Two clear splash shields slide side by side in a slotted polypropylene track along the front of a wet bench. Something must end their travel on the left and on the right.
- The track is three 405 mm lengths in line, 5 mm apart. Its slot is 1225 mm long from end to end and open at both ends. It is 4.3 mm wide and about 20 mm deep, and leans back 18°.
- Each shield is 398 mm wide and 4 mm thick and stands on the slot's floor. Together they must travel 358 mm, equally far to both sides of the bench's middle.
- The shields are lifted out upward for cleaning, so nothing may reach over them.
- A shield pushed home hard by hand presses with up to 50 N.
- Splashes of buffered hydrofluoric acid and rinse water reach the track.
- 80 a year, two to a bench.

Each stop is a small block that fills the end of the slot. Its length follows from the travel: (1225 - 2 × 398 - 358) / 2 = 35.5 mm.

I rout it from 4 mm PP sheet, which drops into the 4.3 mm slot, bears the acid and can be welded to the polypropylene track. Metal screws would add parts that splashes attack.

It is 18 mm high in a slot about 20 mm deep. It stays below the track's top, out of the way when a shield is lifted out, and the 2 mm or so left above it takes the weld. The shield's edge meets it over its full thickness, so 50 N gives 50 / (4 × 18) = 0.7 MPa.

The block is a plain rectangle, and the same piece serves at both ends.

The model, in CadQuery:

```python
"""Track stop."""

import cadquery as cq

SHIELD = (398, 374, 4)
SHIELD_X = (-219, 179)
SHIELD_END = SHIELD_X[1] + SHIELD[0]
TRACK_L = 405
TRACK_X = (-410, 0, 410)

result = cq.Workplane("XY").box(
    TRACK_X[2] + TRACK_L / 2 - SHIELD_END, 18, SHIELD[2], centered=False
)
```
